An implement's side guard, 26 kg of sheet, is carried by two arms that reach out level from the frame. The guard is 1830 mm long, and the arms stand 750 and 1480 mm from its rear end. Each arm bridges 269 mm between the flat outer face of a 100 mm high side rail and the back of an upright steel plate, 124 mm wide, that holds the guard; both joints are welded all round. On half of the arms a pad of 150 x 40 mm for an emergency stop box is welded on top, lengthwise. Jolts reach 3 g, and rain, mud and wash water are daily. The yearly need is 80.

The guard's middle lies 165 mm in front of the rear arm and 565 mm behind the front one, so the rear arm carries 565/730 of the guard, 20 kg. At 3 g that is 20 kg x 29.4 = 590 N, at 269 mm. That is 0.16 kN·m, or about 11 MPa in a 60 x 60 x 4 box, so load doesn't set the size. The pad does. A box with 4 mm walls has outer corners of 8 mm radius, so a 60 mm side leaves 44 mm flat for the 40 mm pad. A 50 mm side would leave 34, and the pad's edges would hang over the corners.

It is S355, like the frame that it is welded to, sawn square at 269 mm. Both ends are closed by welding, so a 5 mm hole in the middle of the underside lets the hot air out and later drains any water. Powder coat goes on after welding.

CAD program (CadQuery, mm):

```python
"""Guard arm, drawn along Z about its middle. Y is up as it is welded on, so the vent hole at -Y is in the underside."""

import cadquery as cq

WALL = 4
FRAME_HALF = 890
VENT_HOLE = 5
ARM = 60
GUARD_X = 1170
GUARD_T = 3
GUARD_PLATE_T = 8
GUARD_ARM = GUARD_X - GUARD_T - GUARD_PLATE_T - FRAME_HALF


def box_section(w, h, wall, length):
    """Cold-formed box section along Z about its middle."""
    outer = cq.Workplane("XY").box(w, h, length).edges("|Z").fillet(2 * wall)
    inner = cq.Workplane("XY").box(w - 2 * wall, h - 2 * wall, length).edges("|Z").fillet(wall)
    return outer.cut(inner)


w = ARM
wall = WALL
length = GUARD_ARM

tube = box_section(w, w, wall, length)
vent = cq.Workplane("XZ", origin=(0, -w / 2, 0)).circle(VENT_HOLE / 2).extrude(-wall)

result = tube.cut(vent)
```
